- Turns a motor's drive through a right angle at 3:1 and passes it to a spur gear. 10,000 a year, at two per car.
- Datum: its own axis, a fixed 2 mm steel pin; z = 0 at the height of the motor's axis, which crosses the pin at right angles.
- Motor pinion: 9 teeth, module 0.5, 20 degrees, shift +0.45, tip radius 2.85. It lies 5.15 to 9.15 mm from the pin.
- Driven gear: 30 teeth, module 0.5, shift -0.2, 11.25 mm away, z = -1.2 to 1.0; it must turn at half speed.
- Below: a fixed boss ends at z = -4.4. Above: another gear on the pin starts at z = 3.5.
- A 5.4 mm shaft stands 11.25 mm away, below z = -1.4.
- Worst torque 3.4 mN·m, about 2,600 rpm, light grease.

Two gears on one pin must turn together, so they are one acetal moulding, which runs on steel with little grease.

Three to one on 9 teeth gives 27 face teeth. They stand in a ring from 6.6 to 7.7 mm radius, under the pinion, on a disc 15.6 mm across and 1.2 mm thick. The disc passes the neighbouring shaft with 0.75 mm to spare. The teeth rise from z = -3 to -2, which leaves 0.15 mm at the pinion's tips and at its roots.

Half speed at 11.25 mm centres gives 15 spur teeth, with a shift of +0.2 to match the mate. They run from the disc up to z = 3.4, past the full width of the driven gear. Their tips stay 0.8 mm short of the pinion's end.

The bore is 2.15 mm, a free fit on the pin. The flat back takes the gate.

The model, in CadQuery:

```python
"""Crown gear."""

from math import acos, cos, pi, radians, sin, tan
import cadquery as cq

LEAD_IN = 0.3
MODULE, PRESSURE, BACKLASH = 0.5, 20, 0.05
PINION_Z = 9
CROWN_Z = 27
SMALL_Z = 15
PINION_SHIFT = 0.45
SMALL_SHIFT = 0.2
PIN_BORE = 2.15
CROWN_LEVELS, CROWN_RING, CROWN_TIP = (-4.2, -3, 3.4), (6.6, 7.7), -2  # levels: back, step, end of the spur teeth


def polar(r, angle):
    return r * cos(angle), r * sin(angle)


def half_tooth(r, teeth, shift):
    """Half the angle that an involute tooth takes up at radius r."""
    pitch_r, alpha = MODULE * teeth / 2, radians(PRESSURE)
    here = acos(min(1, pitch_r * cos(alpha) / r))
    thickness = MODULE * (pi / 2 + 2 * shift * tan(alpha)) - BACKLASH
    return thickness / (2 * pitch_r) + (tan(alpha) - alpha) - (tan(here) - here)


def gear_outline(teeth, shift, z=0):
    """Involute spur teeth, the first on +x."""
    pitch_r = MODULE * teeth / 2
    root, tip = pitch_r - MODULE * (1.25 - shift), pitch_r + MODULE * (1 + shift)
    start = pitch_r * cos(radians(PRESSURE))
    middle = (start + tip) / 2
    at_start, at_middle, at_tip = (half_tooth(r, teeth, shift) for r in (start, middle, tip))
    pitch = 2 * pi / teeth
    outline = cq.Workplane("XY", origin=(0, 0, z)).moveTo(*polar(root, -at_start))
    for k in range(teeth):
        a = k * pitch
        outline = (
            outline.lineTo(*polar(start, a - at_start))
            .threePointArc(polar(middle, a - at_middle), polar(tip, a - at_tip))
            .threePointArc(polar(tip, a), polar(tip, a + at_tip))
            .threePointArc(polar(middle, a + at_middle), polar(start, a + at_start))
            .lineTo(*polar(root, a + at_start))
            .threePointArc(polar(root, a + pitch / 2), polar(root, a + pitch - at_start))
        )
    return outline.close()


def crown_tooth(r):
    """At each radius a face gear's tooth is the rack that rolls on the pinion there."""
    rolling, root = r * PINION_Z / CROWN_Z, CROWN_LEVELS[1]
    slope = tan(acos(MODULE * PINION_Z / 2 * cos(radians(PRESSURE)) / rolling))
    middle = pi * r / CROWN_Z - rolling * half_tooth(rolling, PINION_Z, PINION_SHIFT) - BACKLASH
    foot, top = (middle - (z + rolling) * slope for z in (root, CROWN_TIP))
    points = [(-foot, root), (foot, root), (top, CROWN_TIP), (-top, CROWN_TIP)]
    return cq.Workplane("YZ", origin=(r, 0, 0)).polyline(points).close().val()


back, step, end = CROWN_LEVELS
tooth = cq.Solid.makeLoft([crown_tooth(r) for r in (CROWN_RING[0], sum(CROWN_RING) / 2, CROWN_RING[1])])
teeth = (
    cq.Workplane("XY")
    .polarArray(0, 180 / CROWN_Z, 360, CROWN_Z)
    .eachpoint(lambda loc: tooth.moved(loc))
)

gear = (
    cq.Workplane("XY", origin=(0, 0, back))
    .circle(CROWN_RING[1] + 0.1)
    .extrude(step - back)
    .union(teeth)
    .union(gear_outline(SMALL_Z, SMALL_SHIFT, step).extrude(end - step))
)

# A straight hole with a lead-in chamfer at its mouth.
gear = gear.faces("<Z").workplane(origin=(0, 0, 0)).hole(PIN_BORE)
gear = gear.faces("<Z").edges(cq.selectors.RadiusNthSelector(0)).chamfer(LEAD_IN)

result = gear
```
